Rear lower cover of a hospital robot, 200 a year. Datum: floor at the robot's middle, tail toward -y, mm.
- Fixing faces at y -377: M4 at (±162, z 196) and (±115, z 84).
- Above it a cabinet cover begins at z 247, its face at y -370. Side covers end at y -285, x ±235.
- Castors swivel at (±180, -280); their wheels sweep an 80 mm radius, are 100 high and can rise by 10.
- Charging contacts, on a block 140 x 36 at z 42, must stay open to the rear.
- It carries a stop button (22.3 hole, x -158, z 162), main switch (22.3, x 0, z 150), reset button (12, z 190), four 14 mm sonars at z 154 (x ±78, ±106) and a 260 mm red lamp shining rearward near the top, under a lens 344 x 31 that is glued on outside and keeps water out.
- Loads: hard slaps on the stop button, knocks from trolleys, mop water.

This is a large, curved, painted shell in small numbers. I vacuum-form it from ABS, 3 mm thick, over one raised tool and rout every opening afterwards. The sides lean in 3 degrees so that it leaves the tool.

The rear face stands at y -380, which puts its inner side on the fixing faces at -377. Above z 214 it slopes in to meet the cabinet cover's face. That shoulder carries the lamp behind a 244 x 8 slot and also stiffens the panel.

The castors sweep out past the flanks, so the hem rises from 45 to 115 there, 15 above the wheels at rest and 5 when they rise. A notch up to z 62 frees the charging contacts. Screw holes are 5.5 mm for M4, to take up the scatter of forming. The main switch's hole has a small notch that stops it from turning. Its slot is 5.7 long, so the notch ends 14 from the hole's middle and lies 1 under the switch's 30 mm collar. A slot of 7 would end at 14.65, where the collar covers it by only 0.35 and mop water can creep in. One of 5.3 would leave the corners of the switch's lug only 0.05 in the slot's round end; here they have 0.1.

CAD program (CadQuery, mm):

```python
"""Tail cover."""

import math
import cadquery as cq


def cos(degrees):
    return math.cos(math.radians(degrees))


def tan(degrees):
    return math.tan(math.radians(degrees))


HALF_W = 235
HALF_L = 370
CORNER = 60
WALL = 3  # formed ABS
DRAFT = 3  # the sides of nose and tail lean in so much
SEAM = 1.5  # gap to the side covers
BAY = 285
SHELL_EDGE = BAY + SEAM
BUMPER, SHOULDER_LOW, SHOULDER_HIGH = 10, 214, 246  # the tail cover stands out below a lit shoulder
HEM_END = 45
HEM_CASTOR = 115
APRON_LOW, APRON_HIGH = 122, 160  # half widths of the end covers' aprons
NOTCH_LOW, NOTCH_HIGH, NOTCH_Z = 88, 74, 62  # over the charging contacts
LAMP_SLOT_W = 8
TAIL_LAMP = 260
SONAR_D, SONAR_Z, SONAR_XS = 14, 154, (-106, -78, 78, 106)
STOP_HOLE, STOP_X, STOP_Z = 22.3, -158, 162  # IEC 60947-5-1 panel hole
SWITCH_Z, RESET_Z, RESET_D = 150, 190, 12
COVER_Z = 196
COVER_SCREWS = [(-162, COVER_Z), (162, COVER_Z), (-115, 84), (115, 84)]
COVER_HOLE = 5.5  # for M4, with room for the scatter of forming


def both_sides(half):
    """Points of the right half, then their mirror images."""
    return [*half, *[(-u, v) for u, v in reversed(half)]]


def end_section(inset, past, bulge=0):
    """Plan of the tail, inset from the skin and running past the seam."""
    edge, face = SHELL_EDGE - past, HALF_L + bulge - inset
    half = [(HALF_W - inset / cos(DRAFT) - (y - SHELL_EDGE) * tan(DRAFT), -y) for y in (face, edge)]
    points = both_sides(half)
    return cq.Sketch().polygon([*points, points[0]]).vertices("<Y").fillet(CORNER - inset).reset()


def cover_form(inset=0, past=0):
    """The solid under a base cover."""
    lean = BUMPER / (SHOULDER_HIGH - SHOULDER_LOW)
    knee = SHOULDER_LOW - inset * math.tan(math.atan(lean) / 2)
    rows = [(HEM_END - past, BUMPER), (knee, BUMPER), (SHOULDER_HIGH + past, BUMPER - lean * (SHOULDER_HIGH + past - knee))]
    sections = [end_section(inset, past, bulge).moved(cq.Location(cq.Vector(0, 0, z))) for z, bulge in rows]
    return cq.Workplane("XY").placeSketch(*sections).loft(ruled=True)


def cover_openings():
    below = HEM_END - 12
    depth = 200
    plane = cq.Workplane("XZ", origin=(0, depth / 2 - HALF_L, 0))

    # arches over the castors
    arch = (
        plane.polyline([(APRON_LOW - 6, below), (APRON_HIGH, HEM_CASTOR), (HALF_W + 25, HEM_CASTOR), (HALF_W + 25, below)])
        .close()
        .extrude(depth)
        .edges("|Y")
        .fillet(11)
    )
    notch = (
        plane.polyline(both_sides([(NOTCH_LOW + 8, below), (NOTCH_HIGH, NOTCH_Z)]))
        .close()
        .extrude(depth)
        .edges("|Y")
        .fillet(5)
    )
    holes = (
        plane.pushPoints([(x, SONAR_Z) for x in SONAR_XS])
        .circle(SONAR_D / 2)
        .pushPoints(COVER_SCREWS)
        .circle(COVER_HOLE / 2)
        .pushPoints([(STOP_X, STOP_Z), (0, SWITCH_Z)])
        .circle(STOP_HOLE / 2)
        .pushPoints([(0, RESET_Z)])
        .circle(RESET_D / 2 + 0.1)
        .extrude(depth)
    )
    # notch for the switch's lug; it ends 1 under the switch's collar
    lug = plane.pushPoints([(0, SWITCH_Z + STOP_HOLE / 2)]).slot2D(5.7, 3.3, 90).extrude(depth)
    # the tail lamp shines through this
    lamp = (
        plane.pushPoints([(0, (SHOULDER_LOW + SHOULDER_HIGH) / 2 - 2)])
        .slot2D(TAIL_LAMP - 16, LAMP_SLOT_W)
        .extrude(depth)
    )
    return holes.union(lug).union(lamp).union(notch).union(arch).union(arch.mirror("YZ"))


cover = cover_form().cut(cover_form(WALL, 5)).cut(cover_openings())

result = cover
```
